Base plate of a toy car that stands up into a robot; 300,000 a year. Datum in mm: floor under the rear axle, x left, y rearward, z up.

It receives, from above:
- a 2 mm axle at y 0, z 11.5, with wheels from x ±23;
- a gear case 16.2 wide about x -0.9, with round ends of radius 10 at y 0 and -12.3, z 11.5, and feet at z 5.8;
- a roller, 8 x 3.2, on 2 mm stubs 8.4 overall, at y -46, z 5.2;
- a 2 mm roof pin, 31 long, at y -10, z 34.5.

The upper body's 4 mm bosses end at z 24 over (±18, -18.5) and (±15, 6), and at z 15 over (±6, -29.5). Folded, the roof's arms (x 10.5 to 13) hang to z 20.5 and must stop with their rear faces at y -8.0. When the robot rocks back, the tail must catch it within 5 degrees.

Everything but the screws arrives from above, so this can be one ABS moulding that opens straight up and down, without slides. The floor is 1.4 mm thick, with its top at z 5.8, where the gear case's feet stand. The case hangs through a window.

The roof pin and the roller's stubs drop into slots 2.2 mm wide, and the axle into slots of 2.6 in two walls just inside the wheels. The roof pin's slots flare at the top, because the whole upper body is lowered onto them at once.

Six hollow towers, 6.6 mm across at the top, rise to the body's bosses. Screws go up inside them and clamp through 1.3 mm of plastic, so short 6 mm screws reach.

Blocks up to z 24 stop the roof's arms. Under the hollow tail, two fins 1 mm thick reach down to z 1.2 at y 22.5. They touch atan(1.2 / 22.5) = 3 degrees past level. The robot stands atan(1.2 / 46) = 1.5 degrees forward of level, on its roller, so it rocks back 4.5 degrees in all, within the 5.

The model, in CadQuery:

```python
"""Chassis."""

import math
import cadquery as cq

WALL = 1.3
DRAFT = 1.0
DEEP_DRAFT = 0.6
PLAY = 0.2
SCREW_HOLE_D = 2.2
SCREW_SEAT_D = 4.2
PIN_BORE = 2.2
ROOF_PIVOT = (-10, 34.5)
TYRE_D = 23
AXLE, TRACK_X = (0, TYRE_D / 2), 23
ROLLER_Y = -46
ROLLER_D = 8
ROLLER_SPAN = 8.4
ROLLER_LIFT = 1.2
ROLLER = (ROLLER_Y, ROLLER_D / 2 + ROLLER_LIFT)
MODULE = 0.5
WHEEL_TEETH = 32
PINION_TEETH = 9
CENTRES, GEARBOX_X = MODULE * (WHEEL_TEETH + PINION_TEETH) / 2, -0.9
FLYWHEEL = (AXLE[0] - 1.2 * CENTRES, AXLE[1])
CASE_X = 8.1
FLOOR_Z, DECK_Z, TOE_Z = 4.4, 5.8, 2.4
TOE_PLAN = [(9.4, -55.2), (14.9, -51.2), (15.4, -39)]
CHASSIS_PLAN = [(15, -41.5), (26, -41.5), (27.6, -40), (27.6, -13), (22.7, -13), (22.7, 14)]
TAIL_PLAN = [(29.4, 13.2), (29.6, 21.6), (27, 23), (0, 23)]
TAIL_SWEEP = [(14.6, 0), (14.8, 8.4), (23.5, 13.6)]
TAIL_TOP_Z, TAIL_KNEE_Z, TAIL_TOP_Y = 24.3, 19.6, 19.6
SHELL_SCREWS, SHELL_SEAT_Z = [(18, -18.5), (15, 6)], 24
FOOT_SCREW, FOOT_SEAT_Z, TOWER_D = (6, -29.5), 15, 6.6
WHEEL_WALL_X, WHEEL_WALL_Y, AXLE_SLOT_W, CASE_WINDOW_R = (21.3, 22.7), 9, 2.6, 8.5
CRADLE_X, CRADLE_W, FOLD_STOP_Z = (13.2, 15.8), 6.4, 24
HEEL_X, HEEL_T, HEEL_Z = 9, 1.0, 1.2
HEEL = [(13.8, FLOOR_Z), (19, HEEL_Z), (22.5, HEEL_Z), (22.7, 13.4), (22, 19.4), (19.2, 23.4), (14.2, 23.4)]
TOE_NOTCH_X, TOE_NOTCH_H = (5.6, 7), 0.5
SLOT_X = 2.0
GOOSENECK_X = (10.5, 13)
ARM_BELOW = 2.1
ARM_TAPER = 0.01
SIDES, FAR = (1, -1), 150


def both(half):
    """An outline from its left half."""
    return half + [(-x, y) for x, y in half[::-1] if x]


def box(u0, u1, v0, v1):
    return [(u0, v0), (u1, v0), (u1, v1), (u0, v1)]


def span(middle, width):
    return middle - width / 2, middle + width / 2


def inset(points, by):
    """The outline with every side moved inward."""
    corners = [cq.Vector(*p) for p in points]
    sides = [b - a for a, b in zip(corners, corners[1:] + corners[:1])]
    way = math.copysign(1, sum(a.cross(s).z for a, s in zip(corners, sides)))
    normals = [cq.Vector(-s.y, s.x).normalized() * way for s in sides]
    moved = [p + (a + b) * (by / (1 + a.dot(b))) for p, a, b in zip(corners, normals[-1:] + normals, normals)]
    return [(p.x, p.y) for p in moved]


def lofted(*sections):
    """A ruled loft through outlines in space."""
    wires = [cq.Wire.makePolygon([cq.Vector(*p) for p in s], close=True) for s in sections]
    return cq.Workplane(obj=cq.Solid.makeLoft(wires, True))


def stacked(*rows):
    """A loft through plans at their heights."""
    return lofted(*([(x, y, z) for x, y in plan] for z, plan in rows))


def pad(points, start, end, draft=DRAFT):
    """An upright extrusion, which narrows by its draft toward its end."""
    return stacked((start, points), (end, inset(points, abs(end - start) * math.tan(math.radians(draft)))))


def peg(centre, d, top, bottom):
    """A round boss or hole, d across at its top, which widens downward."""
    length = top - bottom
    foot = d / 2 + length * math.tan(math.radians(DEEP_DRAFT))
    return cq.Workplane(obj=cq.Solid.makeCone(d / 2, foot, length, cq.Vector(*centre, top), cq.Vector(0, 0, -1)))


def pair(feature):
    """A feature of the left side, and its twin on the right."""
    return feature.mirror("YZ", union=True)


def tail_body(wall=0.0):
    """The rear bumper, a ridge that is hollow from below."""
    plan = inset(both(TAIL_PLAN), wall)
    knee = inset(plan, 0.3)
    top = [(x, y - (TAIL_PLAN[-1][1] - TAIL_TOP_Y - 0.4) * (y > 18)) for x, y in inset(plan, 0.4)]
    return stacked((FLOOR_Z - wall, plan), (TAIL_KNEE_Z - wall / 3, knee), (TAIL_TOP_Z - wall, top))


def towers():
    """Where each screw tower stands, and how high."""
    return [((s * x, y), z) for (x, y), z in [*((p, SHELL_SEAT_Z) for p in SHELL_SCREWS), (FOOT_SCREW, FOOT_SEAT_Z)] for s in SIDES]


toe, (y, z) = both(TOE_PLAN), ROOF_PIVOT
stub, cradle = ROLLER_SPAN / 2 + PLAY, PIN_BORE / 2

# floor, toe and rear bumper
chassis = pad(both(CHASSIS_PLAN), DECK_Z, FLOOR_Z, 3)
chassis = chassis.union(pad(toe, DECK_Z, TOE_Z, 2))
chassis = chassis.cut(pad(inset(toe, WALL), DECK_Z, TOE_Z + 1.1, 2))
sweep = (
    cq.Workplane("YZ", origin=(-FAR, 0, 0))
    .polyline([*TAIL_SWEEP, (TAIL_SWEEP[-1][0], 0)])
    .close()
    .extrude(2 * FAR)
)
chassis = chassis.union(tail_body()).cut(tail_body(WALL)).cut(sweep)
notch = box(*TOE_NOTCH_X, *span(TOE_PLAN[0][1], 1.6))
chassis = chassis.cut(pair(pad(notch, TOE_Z - 0.1, TOE_Z + TOE_NOTCH_H, 5)))

# diffuser fins: the heels that catch the robot as it rears after its jump
heel = lofted(*([(HEEL_X + way * (HEEL_T / 2 + (w - HEEL_Z) * 0.01), v, w) for v, w in HEEL] for way in SIDES))
chassis = chassis.union(pair(heel))

# cradles and window of the roller
chassis = chassis.union(pair(pad(box(SLOT_X, stub + 1, *span(ROLLER_Y, 4.8)), TOE_Z + 0.5, ROLLER[1] + PIN_BORE / 2)))
chassis = chassis.cut(pad(box(-SLOT_X, SLOT_X, *span(ROLLER_Y, ROLLER_D + 1)), DECK_Z + 2, TOE_Z - 1))
chassis = chassis.cut(pad(box(-stub, stub, *span(ROLLER_Y, PIN_BORE)), ROLLER[1], DECK_Z + 2, -DRAFT))
chassis = chassis.cut(cq.Workplane("YZ", origin=(-stub, *ROLLER)).circle(PIN_BORE / 2).extrude(2 * stub))

# window for the gear case, and wheel walls that locate the axle
window = box(*span(GEARBOX_X, 2 * CASE_X + PLAY), FLYWHEEL[0] - CASE_WINDOW_R, AXLE[0] + CASE_WINDOW_R)
chassis = chassis.cut(pad(window, FLOOR_Z - 0.1, DECK_Z + 0.1, -DRAFT))
chassis = chassis.union(pair(pad(box(*WHEEL_WALL_X, -WHEEL_WALL_Y, WHEEL_WALL_Y), DECK_Z, AXLE[1] + 2.5, DEEP_DRAFT)))
axle_slot = box(-TRACK_X, TRACK_X, *span(AXLE[0], AXLE_SLOT_W))
chassis = chassis.cut(pad(axle_slot, AXLE[1] - AXLE_SLOT_W / 2, AXLE[1] + 4, -DRAFT))

# cradles for the roof pin, each with a lead-in and the stop of the folded roof's arm (the gooseneck)
chassis = chassis.union(pair(pad(box(*CRADLE_X, *span(y, CRADLE_W)), DECK_Z, z + 1.2, DEEP_DRAFT)))
stop = stacked(*(
    (height, box(GOOSENECK_X[0] + draft, CRADLE_X[0] + 0.7, y + ARM_BELOW - (z - height) * ARM_TAPER, y + 3.8 - draft))
    for height, draft in ((DECK_Z, 0), (FOLD_STOP_Z, 0.3))
))
chassis = chassis.union(pair(stop))
chassis = chassis.cut(pad(box(-FAR, FAR, y - cradle, y + cradle), z, z + 2, -DRAFT))
chassis = chassis.cut(cq.Workplane("YZ", origin=(-FAR, *ROOF_PIVOT)).circle(cradle).extrude(2 * FAR))
chassis = chassis.cut(pad(box(-TRACK_X, TRACK_X, y - cradle, y + cradle), z + 0.4, z + 2, -40))

# screw towers
for centre, top in towers():
    chassis = (
        chassis.union(peg(centre, TOWER_D, top, DECK_Z))
        .cut(peg(centre, SCREW_SEAT_D, top - WALL, FLOOR_Z - 0.1))
        .cut(cq.Workplane("XY", origin=(*centre, top - 2)).circle(SCREW_HOLE_D / 2).extrude(3))
    )

result = chassis
```
